A small cross-pin links a clamping lever to its pull stud in the latch of a drone's folding arm.

- The lever has a 12 mm bore, 39.8 mm long, interrupted in the middle by a slot 14.4 mm wide. It turns about 108 degrees round the pin.
- The 6 mm stud crosses the pin at mid-length, square to it, and must slide as the springs compress by 0.42 mm.
- Conical spring washers, 6.4 mm bore and 14 mm outside, sit on the stud in the slot and push on the pin with 4.9 kN.
- Opened and shut several times a day, greased, in dust and spray.
- 1,200 a year.

The pin is loaded in its middle and held at both ends, and the stud's hole takes metal from exactly the place where it bends most. That rules out aluminium or soft steel. I turn it from 42CrMo4 and temper it to 39 HRC.

It measures 11.9 mm, so it turns freely in the 12 mm bore, and is as long as the lever is wide. The cross hole is 6.1 mm, which lets the stud slide.

Spring washers cannot sit on a round bar, so a flat is milled 4 mm from the axis. It is only 14.4 mm long, the width of the slot. Both ends stay fully round, and the lever keeps its whole bearing surface. Half-millimetre chamfers start the pin into the bore, and a 6 µm zinc-flake coat keeps off rust.

CAD program (build123d, mm):

```python
"""Lever barrel. The link slides in it, and the springs bear on its flat."""

from build123d import *

FORK_H = 39.8
LEVER_BARREL_D = 12
BARREL_PLAY = 0.1
BARREL_FLAT = 4
LINK_D = 6
LEVER_SLOT = 14.4
LEAD = 0.5
DOWN = (0, 0, -1)
PLUS_X = (1, 0, 0)
ON_BASE = (Align.CENTER, Align.CENTER, Align.MIN)
LEVER_H = FORK_H


def facing(point, way):
    return Plane(origin=Vector(point), z_dir=Vector(way)).location


def drill(points, d, depth, way=DOWN):
    with Locations(*[facing(p, way) for p in points]):
        Cylinder(d / 2, depth, align=ON_BASE, mode=Mode.SUBTRACT)


def barrel(d, length, hole):
    Cylinder((d - BARREL_PLAY) / 2, length)
    chamfer(edges().filter_by(GeomType.CIRCLE), LEAD)
    drill([(-d, 0, 0)], hole, 2 * d, PLUS_X)


with BuildPart() as part:
    barrel(LEVER_BARREL_D, LEVER_H, LINK_D + 0.1)
    with Locations((BARREL_FLAT + LEVER_BARREL_D / 2, 0)):
        Box(LEVER_BARREL_D, LEVER_BARREL_D, LEVER_SLOT, mode=Mode.SUBTRACT)

result = part.part
```
